This shaft carries a crawler's wheel in sea water at 167 rpm, with torque peaks of 5.4 N·m, 250 N sideways 10 mm outside the drive's face and 415 N of inward thrust. That face is the datum.

Outside, a wheel hub with an 8 mm bore, a 1 mm flat 15 mm long and an M3 end screw needs 20 mm of shaft. Inward, the shaft passes a 10.5 mm hole and two X-rings for 10 mm, at 1.2 to 4 mm and 6 to 8.8 mm, each with a bronze land of 10.25 mm behind it, all fitted before the shaft. A 15 mm recess follows from 10 mm. Two bearings of 10 mm bore lie at 11.5 to 19.5 mm and 26.5 to 34.5 mm, with a spacer between and a 1 mm circlip behind. From 36.5 to 42 mm a coupling slider offers a slot of 6 × 11.5 mm with 1.6 mm corners. The yearly number is 300.

Bare metal in the sea, under rubbing seals, calls for 316. Bright drawn bar yields at 380 MPa. The shaft is turned from both ends, and seal track and bearing seat are ground in one holding.

The 8 mm end keeps the flat's edges off the seals as it passes them, and a ramp from 9.2 to 10 mm opens the rubber gently. The flat is the weak section. Taken as a 7 mm round, it sees 80 MPa of torsion and 37 MPa of bending at peak, 144 MPa combined.

A 13 mm collar, 1 mm long, pushes the bearings inward; 415 N shears its root at 14 MPa. Reliefs of 9.7 mm on both sides let the grinding wheel run out. The bearing seat is 10.01 mm for a light press.

The inner end is milled to a tang 5.95 mm thick, which slides in the 6 mm slot and leaves 0.4 mm of float along it.

The part in CadQuery (millimetres):

```python
"""Output shaft."""

import math
import cadquery as cq

EDGE = 0.3  # broken edges
LEAD = 0.5  # lead-in chamfers
CORNER_R = 0.5  # turned inside corners
PITCH = {3: 0.5, 4: 0.7, 5: 0.8}
MOUTH = 0.3  # a tapped hole's countersink, over its thread
POINT = 118  # drill points
PLAY = 0.05
SHAFT_D = 10
SEAT_D = SHAFT_D + 0.01  # m5, for the 6000 bearings
SHAFT_OUT = 20
STEP_OUT = 1.2
STEP_RAMP_L, STEP_RAMP_H = 0.8, 0.4  # lead-in for the seals
END_D = 8
FLAT_L, FLAT_DEEP = 15, 1
END_M = 3
END_TAP, END_DRILL = 8, 10
COLLAR_D, COLLAR_L = 13, 1
RELIEF_D, RELIEF_W = 9.7, 0.9  # run-out for the grinding wheel
BEARING_W = 8
SPACER_L = 7
BEARING_AT = 11.5
SPACER_AT = BEARING_AT + BEARING_W
BEARINGS_AT = (BEARING_AT, SPACER_AT + SPACER_L)
CLIP_PLAY = 0.1  # the circlip still seats behind the longest stack of bearings and spacer
CLIP_AT = BEARINGS_AT[1] + BEARING_W + CLIP_PLAY
CLIP_SLOT = 1.1
SHAFT_CLIP_D = 9.6
SLIDER_T = 5.5
SLOT_W = 6
TANG_T = SLOT_W - PLAY
TANG_AT = CLIP_AT + CLIP_SLOT + 0.8
SHAFT_END = TANG_AT + SLIDER_T


def point_length(d):
    return d / 2 / math.tan(math.radians(POINT / 2))


def half_section(*corners):
    """The sketch of a turned shape, from (diameter, z) corners."""
    return cq.Workplane("XZ").polyline([(d / 2, z) for d, z in corners]).close()


def ring_section(bore, d, z0, z1):
    return half_section((bore, z0), (d, z0), (d, z1), (bore, z1))


def tapped_hole(m, deep, drilled):
    """A countersunk hole along +Z, tapped to m, with the drill's point under it."""
    core = m - PITCH[m]
    return half_section(
        (0, -1), (m + MOUTH + 2, -1), (m, MOUTH / 2), (m, deep), (core, deep),
        (core, drilled), (0, drilled + point_length(core))).revolve()


collar = BEARING_AT - COLLAR_L
outline = half_section(
    (0, -SHAFT_OUT), (END_D, -SHAFT_OUT), (END_D, -STEP_OUT), (SHAFT_D - 2 * STEP_RAMP_H, -STEP_OUT), (SHAFT_D, STEP_RAMP_L - STEP_OUT),
    (SHAFT_D, collar), (COLLAR_D, collar), (COLLAR_D, BEARING_AT), (SEAT_D, BEARING_AT), (SEAT_D, SHAFT_END), (0, SHAFT_END))
step_corner = cq.selectors.BoxSelector(
    (-END_D / 2 - 0.1, -END_D / 2 - 0.1, -STEP_OUT - 0.1),
    (END_D / 2 + 0.1, END_D / 2 + 0.1, -STEP_OUT + 0.1),
    boundingbox=True)
shaft = (
    outline.revolve()
    .faces("<Z").edges().chamfer(EDGE)
    .faces(">Z").edges().chamfer(LEAD)
    .edges(step_corner).fillet(CORNER_R)
)

for z in (collar - RELIEF_W, BEARING_AT):
    shaft = shaft.cut(ring_section(RELIEF_D, COLLAR_D, z, z + RELIEF_W).revolve())
shaft = shaft.cut(ring_section(SHAFT_CLIP_D, COLLAR_D, CLIP_AT, CLIP_AT + CLIP_SLOT).revolve())

flat = (
    cq.Workplane("XY", origin=(0, FLAT_DEEP - END_D, -SHAFT_OUT))
    .box(END_D, END_D, FLAT_L, centered=(True, True, False))
)
shaft = shaft.cut(flat)

# What is milled off both sides of the end to leave a tang along X, with its lead-in
tenon_side = (
    cq.Workplane("YZ")
    .polyline([
        (TANG_T / 2, TANG_AT), (SHAFT_D, TANG_AT), (SHAFT_D, SHAFT_END),
        (TANG_T / 2 - EDGE, SHAFT_END), (TANG_T / 2, SHAFT_END - EDGE)])
    .close()
    .extrude(SHAFT_D, both=True)
)
shaft = shaft.cut(tenon_side).cut(tenon_side.mirror("XZ"))

result = shaft.cut(tapped_hole(END_M, END_TAP, END_DRILL).translate((0, 0, -SHAFT_OUT)))
```
